This part holds the left upper arm's cuff in a wearable support and slides with it along the arm. It bolts to a guide carriage 40 mm long and 20 mm wide, with M3 threads at 16 × 15 mm; from the carriage's middle and mounting face, the cuff's middle is 132 mm further down the arm and the upper arm's axis 56 mm inward and 13 mm back. The carriage slides 60 mm on a rail under an 18 mm wide link, and both run into this part. Slid fully in, the link ends 107 mm down the arm from the carriage's middle, and the rail's end stop 88 mm; the link stays 10 mm outward of the mounting face, and the rail 3.5 mm. With the arm raised, a rubber buffer then lies over this part's front wall, 13 mm outward of the mounting face, and reaches to about 6 mm short of the carriage's middle. The cuff's pad is 78 mm wide with a 60 mm outer radius. It hangs on this part by a cloth sleeve, 57 mm wide inside, behind the arm, and by a 16 × 50 mm hook tape that lies 10 to 23 degrees behind the pad's outermost line. A 20 mm strap starts behind the arm and ends in a 3 mm wire loop, 23 mm wide inside, that the wearer opens by hand at the front. The load is 100 N sideways at the cuff, in dust and sweat; 500 a year.

The part joins a channel, a curved shell, a hook and a strap bar, which suits one moulding. PA6-GF30 gives the stiffness, and everything is drafted for a plain two-plate tool.

100 N at 132 mm is 13.2 N m on the carriage, or about 410 N on each screw of the loaded pair. A channel therefore wraps the carriage and stiffens the spine that runs out to the cuff. The spine is cored between ribs from the pad's side.

The shell is 3.5 mm thick and follows the pad's 60 mm radius behind the arm, ending in a 56 mm wide tongue. A 4 mm bar between two posts takes the strap. At the front edge a hook holds the wire loop, and a 1.3 mm sprung tongue keeps it in when the strap is slack; a window under its barb lets the tool form it without a slide. The end toward the shoulder is a long, low ramp. One 6 mm hole is drilled through the channel's rear wall.

The part in CadQuery (millimetres):

```python
"""Carrier left: x runs down the arm, y back and z outward. The middle of the carriage's mounting face is at (79, 0, -12)."""

from math import cos, radians, sin, tan
import cadquery as cq

SLIDE_IN = -38
LEG_OUT = 5
LINK_IN = -2
LINK_OUT = LEG_OUT
RAIL_START = 21
CARRIAGE_L = 40
CARRIAGE_H = 10
CARRIAGE_HOLES = (16, 15)
CARRIAGE_AT = RAIL_START - SLIDE_IN + CARRIAGE_L / 2
CUFF_AT, CUFF_R, CUFF_W, SHELL_T = (211, 13, -68), 60, 78, 3.5
CUFF_BED = CUFF_AT[2] + CUFF_R + 0.1  # the carrier's parting; its sides have draft from here
SPINE_PLAN = [(57, -15, 4), (102, -15, 200), (180, -17, 200), (254, -17, 5), (254, 20, 5), (200, 20, 200), (102, 15, 200), (57, 15, 4)]
SPINE_CREST = [(50, -4.6, 0), (86, 3.5, 8), (238, 3.5, 20), (260, -2.7, 0)]  # its nose is a long ramp that passes under the buffer when slid in
SPINE_KEEL, KEEL_END = [(50, -15.5, 0), (106, -15.5, 100), (180, -12, 0)], 171
WALL_HOLE_AT, WALL_HOLE_D, WALL_HOLE_DEPTH = (106, 15.5, -4), 6, 5  # through the channel's rear wall
CHANNEL = [(40, -11, 0), (102, -11, 200), (188, -13.2, 2), (188, 15.4, 2), (102, 11, 200), (40, 11, 0)]
CHANNEL_FLOOR = [(168.4, -9, 1), (168.7, -4.7, 1), (200, -4.7, 0)]  # beyond the rail it takes only the link's end
SPINE_POCKETS = [(191, 203, 0.5), (205.5, 236, 0.5), (238.5, 245, -1.3), (247, 251, -3.2)]  # x from, x to, roof
SHELL_PLAN = [(104, 5, 0), (104, 13, 0), (168, 24, 60), (177, 84, 0), (248, 84, 0), (252, 5, 0)]  # the shell behind the arm
SHELL_END, SHELL_CORNER, SHELL_TONGUE_W, STRAP_POST_ANGLE = 87, 10, 56, 32
SLEEVE_ANGLES = (60, 88)
HEEL_TAPE_ANGLES, HEEL_TAPE_L, HEEL_TAPE_T = (10, 23), 50, 1
CUFF_WEB_W = 20
CUFF_BAR_D = 4
HOOK_W, HOOK_OUT, HOOK_TOP, HOOK_SLOT, HOOK_FLOOR = 15.5, -26.2, 6, (-22.7, -17), -5
CATCH_W, CATCH_FACE, CATCH_T, CATCH_BARB = 6, -19.2, 1.3, (-19.8, 1.5)  # a tongue in the hook gives 0.3 to the wire, at about 15 N
WIRE_D = 3
WIRE_AT = (-20.9, 0)
CLOTH_T = 1
WEB_T = 1.5
BINDING_T = 0.4
DRAFT = 1.5
CLEAR = {3: 3.4, 4: 4.5}
SUNK_HEAD = {3: 6.72, 4: 8.96}  # ISO 10642


def outline(corners, level=0, plane="XY"):
    """A closed wire through corners (x, y, radius); a radius shrinks to what its two sides have room for."""
    points, marks = [cq.Vector(x, y) for x, y, _ in corners], []
    for k, at in enumerate(points):
        back, on = points[k - 1] - at, points[(k + 1) % len(points)] - at
        half = back.getAngle(on) / 2
        if half > radians(89.8):
            continue
        cut = min(corners[k][2] / tan(half), 0.47 * back.Length, 0.47 * on.Length)
        back, on = back.normalized(), on.normalized()
        crown = at + (back + on).normalized() * (cut * (1 - sin(half)) / cos(half))
        marks.append((at + back * cut, crown, at + on * cut))
    path = cq.Workplane(plane).workplane(offset=level).moveTo(marks[-1][2].x, marks[-1][2].y)
    for start, crown, end in marks:
        path = path.lineTo(start.x, start.y)
        if (start - end).Length > 1e-6:
            path = path.threePointArc((crown.x, crown.y), (end.x, end.y))
    return path.close()


def drafted(profile, height, draft=DRAFT):
    """A level outline drawn up (or down), narrowing as it goes."""
    face = cq.Face.makeFromWires(profile.val())
    level = face.Center().z
    body = cq.Solid.extrudeLinear(face, face.normalAt() * abs(height), taper=draft)
    if (body.Center().z - level) * height < 0:
        body = body.mirror("XY", (0, 0, level))
    return cq.Workplane(obj=body)


def across(corners, reach=200):
    """A profile through corners (x, z, radius), drawn out along y to both sides."""
    return outline(corners, reach, "XZ").extrude(-2 * reach)


def rectangle(x0, x1, y0, y1, radius=0, level=0, plane="XY"):
    return outline([(x, y, radius) for x, y in ((x0, y0), (x1, y0), (x1, y1), (x0, y1))], level, plane)


def rod(at, radius, length):
    """A cylinder along x with its middle at a point."""
    return cq.Workplane("XY").cylinder(length, radius).rotate((0, 0, 0), (0, 1, 0), 90).translate(at)


def on_cuff(angle, radius, along=0):
    a = radians(angle)
    return radius * sin(a) + along * cos(a), radius * cos(a) - along * sin(a)


CLOTH_R, SHELL_R = CUFF_R - BINDING_T, CUFF_R + SHELL_T  # outside the cover, and outside the shell
SLEEVE_R = SHELL_R + CLOTH_T
POST_BAR = on_cuff(STRAP_POST_ANGLE, SLEEVE_R + WEB_T + CUFF_BAR_D / 2, -6)
STRAP_BAR = cq.Vector(CUFF_AT) + cq.Vector(0, *POST_BAR)


def under(crest):
    """All that lies below a line (x, z, radius)."""
    return across([(crest[0][0], -40, 0), *crest, (crest[-1][0], -40, 0)])


def crest_edges(body, level):
    """The edges between a drafted body's sides and its top (or bottom), away from its parting level."""
    crown = [face for face in body.faces().vals() if abs(face.normalAt().z) >= 0.1 and abs(face.Center().z - level) > 0.5]
    edges = [edge for face in crown for edge in face.Edges()]
    return [edge for edge in edges if sum(edge.isSame(other) for other in edges) == 1]


def strap_window():
    """The opening in the shell under the strap's bar."""
    x, y, half = STRAP_BAR.x, STRAP_BAR.y, CUFF_WEB_W / 2 + 2.6
    return drafted(rectangle(x - half, x + half, y - 3.2, y + 3.2, level=STRAP_BAR.z - 12), 12, 4)


def catch_window():
    """The opening in the hook's floor under the catch's barb."""
    x, half = CUFF_AT[0], CATCH_W / 2 + 0.8
    return drafted(rectangle(x - half, x + half, HOOK_SLOT[0] + 0.6, CATCH_FACE, level=CUFF_BED), CATCH_BARB[1] - CUFF_BED, 1)


def carrier_room():
    """All that lies below the carrier's parting: the cuff pad's bed with the seat of its hook tape, and what is beyond the shell's tongue."""
    (x, y, z), flat = CUFF_AT, 22
    root, end = (z + CUFF_R * cos(radians(angle)) for angle in (SLEEVE_ANGLES[0], SHELL_END))
    half, wide = SHELL_TONGUE_W / 2, CUFF_W / 2 + 12
    side = [(wide, root + 18, 0), (half, root + 4, 6), (half - 1, end, SHELL_CORNER)]
    near, far = (y + on_cuff(angle, CUFF_R, along)[0] for angle, along in zip(HEEL_TAPE_ANGLES, (-1.5, 2)))
    seat = rod(CUFF_AT, CLOTH_R + HEEL_TAPE_T, HEEL_TAPE_L + 1).intersect(
        rectangle(x - wide, x + wide, near, far, level=z).extrude(2 * CUFF_R))
    beyond = across([(0, -150, 0), (0, side[0][1], 0), *((x - out, h, r) for out, h, r in side), *((x + out, h, r) for out, h, r in side[::-1]),
                     (320, side[0][1], 0), (320, -150, 0)], 150)
    return (
        cq.Workplane("YZ").center(y, z).circle(CUFF_R + 0.05).extrude(320)
        .union(rectangle(-100, flat, -150, CUFF_BED, plane="YZ").extrude(320))
        .union(beyond)
        .union(seat)
    )


def carrier_channel():
    """The room for carriage and rail."""
    floor = LINK_IN - CARRIAGE_H
    return drafted(outline(CHANNEL, LINK_OUT), floor - LINK_OUT, 1).cut(
        under([(CARRIAGE_AT + CARRIAGE_L / 2, floor - 0.2, 0), *CHANNEL_FLOOR]))


def carrier_pockets():
    """The spine is cored from the pad's side, between ribs."""
    return [drafted(rectangle(start, end, *sides, 1.5, level=CUFF_BED), top - CUFF_BED) for start, end, top in SPINE_POCKETS
            for sides in ((-13.6, 0), (2.5, 16.2))]


def moulded_carrier():
    x, y, z = CUFF_AT

    spine = drafted(outline(SPINE_PLAN, CUFF_BED), 14).intersect(under(SPINE_CREST))
    spine = spine.newObject(crest_edges(spine, CUFF_BED)).fillet(2)

    keel_plan = (
        outline(SPINE_PLAN, CUFF_BED).extrude(-10)
        .intersect(cq.Workplane("XY").box(KEEL_END, 100, 100, centered=(False, True, True)))
        .faces(">Z").wires()
    )
    keel = drafted(keel_plan, -10).cut(under(SPINE_KEEL))
    keel = keel.newObject(crest_edges(keel, CUFF_BED)).fillet(2)

    shell = rod((x - 30, y, z), CUFF_R + SHELL_T, 200).intersect(drafted(outline(SHELL_PLAN, z), CUFF_R + 5, 1))
    for side in (-1, 1):  # the posts of the strap's bar
        at = x + side * (CUFF_WEB_W / 2 + 3.2)
        shell = shell.union(drafted(rectangle(at - 2.3, at + 2.3, STRAP_BAR.y - 5, STRAP_BAR.y + 5, 1.5, level=STRAP_BAR.z - 12), 15))
    shell = shell.cut(carrier_room()).cut(strap_window()).union(rod(STRAP_BAR, CUFF_BAR_D / 2, CUFF_WEB_W + 6))

    seat, (outer, inner) = WIRE_AT[1] - WIRE_D / 2, HOOK_SLOT
    slot = [(outer + 0.3, seat, 1.5), (CATCH_FACE - 0.8, seat, 0), (CATCH_FACE - 0.6, HOOK_FLOOR, 0), (inner + 3, HOOK_FLOOR, 0), (inner + 3, HOOK_TOP + 1, 0),
            (outer, HOOK_TOP + 1, 0)]
    hook = (
        drafted(rectangle(x - HOOK_W / 2, x + HOOK_W / 2, HOOK_OUT, HOOK_SLOT[1] + 2, 2, level=CUFF_BED), HOOK_TOP - CUFF_BED)
        .faces(">Z").edges().fillet(1.2)
        .cut(outline(slot, x - HOOK_W, "YZ").extrude(2 * HOOK_W))
        .cut(catch_window())
    )

    (barb, height), back = CATCH_BARB, CATCH_FACE + CATCH_T
    tongue = [(CATCH_FACE, CUFF_BED, 0), (back + 0.1, CUFF_BED, 0), (back - 0.2, HOOK_TOP, 0), (CATCH_FACE, HOOK_TOP, 0),
              (barb, height, 0), (CATCH_FACE - 0.2, height - 0.8, 0)]
    catch = outline(tongue, x - CATCH_W, "YZ").extrude(2 * CATCH_W).intersect(
        drafted(rectangle(x - CATCH_W / 2, x + CATCH_W / 2, HOOK_OUT, 0, level=CUFF_BED), 20, 1))

    carrier = spine.union(keel).union(shell).union(hook).union(catch).cut(carrier_channel())
    for pocket in carrier_pockets():
        carrier = carrier.cut(pocket)
    underside = cq.Workplane(cq.Plane((CARRIAGE_AT, 0, SPINE_KEEL[0][1]), (1, 0, 0), (0, 0, -1)))
    return carrier.copyWorkplane(underside).rarray(*CARRIAGE_HOLES, 2, 2).cskHole(CLEAR[3], SUNK_HEAD[3], 90, 5)


def make_carrier_left():
    wall_hole = cq.Workplane("XZ", origin=WALL_HOLE_AT).circle(WALL_HOLE_D / 2).extrude(WALL_HOLE_DEPTH)
    return moulded_carrier().cut(wall_hole)


result = make_carrier_left()
```
